The inner end of a gauge's hairspring has to be fixed to the pinion shaft, and this part does it. Heights are from the front face of the pinion's teeth, which are 4.98 mm across.

The shaft's seat is 3.03 mm in diameter and runs from 0 to 2.2 mm. There it drops to 1.96 mm, and the part goes on from that end. A fixed bearing face stands at 2.3 mm and must not be touched.

The spring is bronze strip, 0.1 mm thick and 0.6 mm wide, centred at 1.4 mm height. Its end is bent inwards as a straight tang 0.8 mm long. The first coil runs at 3.25 mm radius and must stay free.

The spring's torque reaches 0.15 N mm, and the part may not slip on the shaft. Dry air, at most 60 °C round the case; the socket that carries the movement holds fluid at -50 to 150 °C. Yearly need: 200,000.

A ring that springs onto the shaft needs no screw and no room beyond the seat. Its bore is reamed to 3.0 mm for the 3.03 mm shaft. A closed ring would have to stretch by about 1 percent there, more than brass recovers from. So one side is slit, and the ring opens like a clip and grips.

The slit also holds the spring. It is 0.4 mm wide, so the 0.1 mm tang goes in with room for solder, and the 1.25 mm wall takes its full 0.8 mm length clear of the shaft.

With an outside diameter of 5.5 mm the first coil stays 0.45 mm away. The ring is 2 mm long: it covers the whole width of the strip and ends 0.3 mm short of the bearing face.

It is short and round, so it is turned from brass bar, drilled, reamed and cut off in one chucking, then slit with a saw. Brass also takes the solder readily, and tin-silver solder, which melts at 221 °C, stands the heat from the socket.

CAD program (build123d, mm):

```python
"""Collet. A split ring that springs onto the pinion's seat; the hairspring's tang is soldered in the slit."""

from build123d import *

SEAT_D = 3
COLLET_D, COLLET_L, COLLET_SLIT = 5.5, 2, 0.4
ON_BASE = (Align.CENTER, Align.CENTER, Align.MIN)


def rod(diameter, length, z=0, mode=Mode.ADD):
    """A round feature on the Z axis of the piece being built, from z upward."""
    with Locations((0, 0, z)):
        Cylinder(diameter / 2, length, align=ON_BASE, mode=mode)


with BuildPart() as collet:
    rod(COLLET_D, COLLET_L)
    Hole(SEAT_D / 2)
    with Locations((-COLLET_D / 2, 0)):
        Box(COLLET_D, COLLET_SLIT, COLLET_L, align=ON_BASE, mode=Mode.SUBTRACT)

result = collet.part
```
